- Idler gear between a driving sun and a turning ring in a wheel's reducer; three share the load.
- Sun: 18 teeth. Ring: 72 teeth, tips cut back to 88 mm. Both have module 1.25 and a 20° pressure angle, with teeth thinned by 0.035 mm.
- Its axis stands still, 28.125 mm from the centre.
- It runs on needles of 1.5 mm round a 12.012 mm hardened pin, directly in its own bore, between two hard washers 20 mm apart and 18 mm across.
- At peak, 519 N at each of its two meshes; about 500 rpm in normal running.
- Play from both meshes may reach 12 arcminutes at the ring.
- The gear is slid in endwise between teeth already in place. Greased for life.
- 1,500 a year. Tooth flanks can't be ground after hardening.

The tooth count follows from its neighbours: (72 − 18) / 2 = 27. That makes the gear 36.25 mm over the tips.

Needles running in the bore need a hard surface, so I choose 16MnCr5, turned from bar, hobbed and case hardened, with only the bore ground. The bore is 15.03 mm, which leaves about 0.02 mm of play on the needles. From there to the tooth roots is 7.8 mm of steel.

The flanks stay as hardened, so the teeth are thinned by 0.035 mm like those they meet. Two meshes then have 0.14 mm of play together. At the ring's 45 mm pitch radius that is 10.7 arcminutes, within the 12.

The gear is 19.8 mm long and keeps 0.2 mm of end play between the washers. At 519 N the tooth root sees about 519 / (19.8 × 1.25 × 0.3) = 70 MPa, which is light. Chamfers of 1 mm at both ends of the teeth help it slide into mesh, either way round.

CAD program (FreeCAD, mm):

```python
"""Second planet."""

import math
import FreeCAD as App
import Part
from FreeCAD import Vector


def polar(radius, angle):
    return Vector(radius * math.cos(math.radians(angle)), radius * math.sin(math.radians(angle)), 0)


EDGE = 0.3
RAMP = 1
NEEDLES_2 = (12, 15, 20)
RACE_2 = NEEDLES_2[1] + 0.03  # a second planet's bore: 0.012 to 0.023 of play on its m6 pin
PRESSURE_ANGLE = 20
MODULE_2 = 1.25
PLANET_2 = 27
BACKLASH_2 = 0.035
FACE_2 = 20
END_PLAY = 0.2


def tip_d(module, teeth):
    return module * (teeth + 2)


def flank(module, teeth, thinning, low, high, count):
    """(radius, degrees from the tooth's middle) along an involute."""
    alpha, pitch_r = math.radians(PRESSURE_ANGLE), module * teeth / 2
    base = pitch_r * math.cos(alpha)
    half = (math.pi * module / 2 - thinning) / (2 * pitch_r) + math.tan(alpha) - alpha
    low = max(low, base)
    radii = [low + (high - low) * k / (count - 1) for k in range(count)]
    return [(r, math.degrees(half - math.tan(math.acos(base / r)) + math.acos(base / r))) for r in radii]


def gear_face(module, teeth, backlash):
    """A spur gear with a tooth on +x."""
    pitch_r = module * teeth / 2
    low, high = pitch_r - 1.25 * module, pitch_r + module
    side = flank(module, teeth, backlash, low, high, 3)
    (start, foot), (_, land) = side[0], side[-1]
    edges = []
    for k in range(teeth):
        mid = 360 * k / teeth
        right = [polar(r, mid - a) for r, a in side]
        left = [polar(r, mid + a) for r, a in reversed(side)]
        if start > low:
            edges.append(Part.LineSegment(polar(low, mid - foot), right[0]).toShape())
        edges.append(Part.Arc(*right).toShape())
        edges.append(Part.LineSegment(polar(high, mid - land), polar(high, mid + land)).toShape())
        edges.append(Part.Arc(*left).toShape())
        if start > low:
            edges.append(Part.LineSegment(left[-1], polar(low, mid + foot)).toShape())
        edges.append(Part.LineSegment(polar(low, mid + foot), polar(low, mid + 360 / teeth - foot)).toShape())
    return Part.Face(Part.Wire(edges))


def make_teeth(module, teeth, backlash, width):
    """A spur gear with both ends of its teeth ramped."""
    tip_r = tip_d(module, teeth) / 2
    gear = gear_face(module, teeth, backlash).extrude(Vector(0, 0, width))
    for z, r1, r2 in ((0, tip_r - RAMP, tip_r + RAMP), (width - 2 * RAMP, tip_r + RAMP, tip_r - RAMP)):
        ring = Part.makeCylinder(tip_r + 2 * RAMP, 2 * RAMP, Vector(0, 0, z))
        ring = ring.cut(Part.makeCone(r1, r2, 2 * RAMP, Vector(0, 0, z)))
        # the cone's seam goes in a gap between two teeth
        ring.rotate(Vector(0, 0, 0), Vector(0, 0, 1), 180 / teeth)
        gear = gear.cut(ring)
    return gear


PLANET_2_L = FACE_2 - END_PLAY
module = MODULE_2
teeth = PLANET_2
backlash = BACKLASH_2
bore = RACE_2
width = PLANET_2_L

gear = make_teeth(module, teeth, backlash, width)
gear = gear.cut(Part.makeCylinder(bore / 2, width + 2, Vector(0, 0, -1)))
# the bore's rims are the only full circles
rims = [e for e in gear.Edges if len(e.Vertexes) == 1 and isinstance(e.Curve, Part.Circle)]
gear = gear.makeChamfer(EDGE, rims)

result = gear
Part.show(result)
```
